This bar runs beside a robot's upper arm and keeps the tool level. It joins two pins 1,025 mm apart that stand out from opposite sides, the first from the right and the second from the left; each carries a bearing 30 × 62 × 23.8 mm in the bar's middle plane and has a 40 mm collar next to it. Pull and push reach 10 kN. With the arm folded down onto its squeezed end stop, a round boss of 64 mm radius comes under the bar, about 288 mm from the first pin, its centre 83 mm below the line through the pins. There are 300 to make each year, without permanent moulds, for dusty halls.

Between the boss and the line through the pins only 19 mm remain. A shank 42 mm deep and centred on that line would reach 21 mm down and touch. So I raise it by 16 mm: its underside is 5 mm below the line and 14 mm clear of the boss.

The offset is small, and so is the bending: 10 kN × 16 mm is 160 N m, and with the direct load about 32 MPa. In push the bar would buckle sideways at some 30 kN, three times the load. It is 28 mm thick, with a 5 mm recess along each side.

It is sand-cast in A356, delivered in T6, and then bored. Because the pins come from opposite sides, the two 62 mm seats open to opposite sides too, each with three M4 threads for its cover. A 52 mm throat behind each seat holds the bearing and lets the collar through.

The model, in build123d:

```python
"""Upper link."""

import math
from build123d import *

UPPER_L = 1025


def polar(radius, angle, about=(0, 0)):
    return about[0] + radius * math.cos(math.radians(angle)), about[1] + radius * math.sin(math.radians(angle))


def circle_of(diameter, count, first=0):
    return [polar(diameter / 2, first + 360 * k / count) for k in range(count)]


def rectangle(u0, u1, v0, v1, radius=0):
    return [(u0, v0, radius), (u1, v0, radius), (u1, v1, radius), (u0, v1, radius)]


PITCH = {3: 0.5, 4: 0.7, 5: 0.8, 6: 1, 8: 1.25, 10: 1.5, 12: 1.75, 16: 2, 20: 2.5, 24: 3}
LEAD_IN, DRAFT = 0.8, 2
TAPPED = {"box": (8, 18), "swing case": (12, 27), "base cover": (6, 12), "earth": (6, 12), "hub": (16, 27), "motor 1": (12, 19), "cheek": (12, 22), "buffer": (8, 18), "clamp plate": (6, 14),
          "motor": (12, 24), "cover": (4, 12), "wrist case": (8, 22), "mast": (6, 15), "eyebolt": (20, 32)}  # size and depth in the castings
EYE_R = 50
EYE_HALF = 18
EYE_SEAT = 30
EYE_THROAT = 52
LINK_HALF = 14
LINK_RECESS = 5
LINK_BEARING = (30, 62, 23.8)  # 3206
LINK_COVER_SCREWS = circle_of(76, 3, 90)
UPPER_LINK = [(0, -30), (120, -5, 300), (UPPER_L - 120, -5, 300), (UPPER_L, -30), (UPPER_L, 44), (UPPER_L - 120, 37, 300), (120, 37, 300), (0, 44)]
UPPER_LINK_RECESS = rectangle(75, UPPER_L - 75, 6, 26, 8)
UPPER_LINK_COVERS = (1, -1)
DOWN = (Align.CENTER, Align.CENTER, Align.MAX)
CUT = Mode.SUBTRACT


def level(z, way=1, at=(0, 0)):
    """The plane at a height, facing up or down."""
    return Plane((*at, z), x_dir=(1, 0, 0), z_dir=(0, 0, way))


def flank(y, way=-1, at=(0, 0)):
    """The upright plane at y through (x, z), facing right (-1) or left (1)."""
    return Plane((at[0], y, at[1]), x_dir=(-way, 0, 0), z_dir=(0, way, 0))


def outline(corners, plane=Plane.XY):
    """A sketch of straight sides and round corners."""
    points, turns = [Vector(c[0], c[1]) for c in corners], []
    for k, (corner, p) in enumerate(zip(corners, points)):
        radius = corner[2] if len(corner) > 2 else 0
        a, b = (points[k - 1] - p).normalized(), (points[(k + 1) % len(points)] - p).normalized()
        half = math.radians(a.get_angle(b)) / 2
        turns.append([p + a * radius / math.tan(half), p + (a + b).normalized() * radius * (1 / math.sin(half) - 1), p + b * radius / math.tan(half)] if radius else [p])
    with BuildSketch(plane) as sketch:
        with BuildLine():
            for before, turn in zip(turns[-1:] + turns, turns):
                Line(before[-1], turn[0])
                if len(turn) > 1:
                    ThreePointArc(*turn)
        make_face()
    return sketch.sketch


def drill(diameter, depth):
    Cylinder(diameter / 2, depth, align=DOWN, mode=CUT)


def sink(profile):
    """Cuts a turned room (r, z) at each current place."""
    with BuildPart() as room:
        revolve(outline([(0, 0), *profile, (0, profile[-1][1])], Plane.XZ), Axis.Z)
    add(room.part, mode=CUT)


def tap_drill(size, pitch):
    return round(size - pitch + 0.01, 1)


def tap(size, depth, pitch=None):
    """A blind thread, drilled three pitches deeper."""
    pitch = pitch or PITCH[size]
    core = tap_drill(size, pitch) / 2
    sink([(size / 2, 0), (size / 2, -depth), (core, -depth), (core, -depth - 3 * pitch)])


def seat(diameter, depth):
    """A bore with its lead-in."""
    sink([(diameter / 2 + LEAD_IN, 0), (diameter / 2, -LEAD_IN), (diameter / 2, -depth)])


def drafted(sketch, way, height, edge=0, draft=DRAFT):
    """A cast block that narrows from its sketch, with a round far edge."""
    with BuildPart() as block:
        extrude(sketch if sketch.face().normal_at().dot(Vector(way)) > 0 else -sketch.face(), height, taper=draft)
        if edge:
            fillet(block.faces().sort_by(Axis((0, 0, 0), way))[-1].edges(), edge)
    return block.part


def barrel(at, radius, y0, y1, parting=None, edge=3):
    """A cast boss across the arm, widest at its parting."""
    parting = (y0 + y1) / 2 if parting is None else parting
    rim = [(at[0] + radius - abs(y - parting) * math.tan(math.radians(1.5)), y, edge * (y != parting)) for y in sorted({y0, min(max(parting, y0), y1), y1})]
    revolve(outline([(at[0], y0), *rim, (at[0], y1)], level(at[1])), Axis((at[0], 0, at[1]), (0, 1, 0)))


def link_body(shank, recess, length):
    with BuildPart() as body:
        for way in (-1, 1):
            add(drafted(outline(shank, flank(0)), (0, way, 0), LINK_HALF, 5, 3))
            add(drafted(outline(recess, flank(way * LINK_HALF)), (0, -way, 0), LINK_RECESS, 0, 30), mode=CUT)
        for x in (0, length):
            barrel((x, 0), EYE_R, -EYE_HALF, EYE_HALF)
    return body.part


shank = UPPER_LINK
recess = UPPER_LINK_RECESS
length = UPPER_L
ways = UPPER_LINK_COVERS

with BuildPart() as rod:
    add(link_body(shank, recess, length))
    with Locations(*[flank(way * EYE_HALF, way, (x, 0)) for x, way in zip((0, length), ways)]):
        seat(LINK_BEARING[1], EYE_SEAT)
        drill(EYE_THROAT, 2 * EYE_HALF)
        with Locations(*LINK_COVER_SCREWS):
            tap(*TAPPED["cover"])

result = rod.part
```
